At each end of a cargo carrier's bed a low gate stops the load from sliding off, and this is one of its two horizontal members. It fits between side rails whose inner faces are 620 mm apart, with a 1 mm shim at each end, and carries a bolting lug 3 mm thick flush with each end. Two uprights, 20 mm square, meet it 107 mm to either side of its middle. If 200 kg of loose cargo slides forward at 0.7 g, each member takes about 690 N spread over its length. It lives outdoors in mud and rain, and the teams mend it with a welder; 800 a year.

A square tube suits this best: lugs and uprights weld to flat faces without any shaping. I take 20 x 20 x 1.5 mm in S235, as wide as the uprights, so the gate is flush on both sides.

Spread over the span, 690 N bends it by 690 x 618/8 = 53 N m. The tube's section modulus is about 595 mm³, so the stress is some 90 MPa, well below the yield of 235. Even with the whole force at the middle it stays below that.

The length is 620 less the two shims, 618 mm. The shims take up what welding does to the frames, so the tube can simply be sawn square and needs no machining. It has no holes, since the bolts go through the lugs.

The model, in build123d:

```python
"""Gate rail."""

from build123d import *

HULL_W = 660
TUBE, TUBE_WALL, TUBE_R = 20, 1.5, 2.5
GATE_SHIM = 1  # takes up the weldments' scatter at each end of a gate
GATE_L = HULL_W - 2 * TUBE - 2 * GATE_SHIM


def square_tube(size, wall, radius):
    with BuildSketch() as section:
        RectangleRounded(size, size, radius)
        RectangleRounded(size - 2 * wall, size - 2 * wall, radius - wall, mode=Mode.SUBTRACT)
    return section.sketch


with BuildPart() as rail:
    extrude(square_tube(TUBE, TUBE_WALL, TUBE_R), GATE_L / 2, both=True)

result = rail.part
```
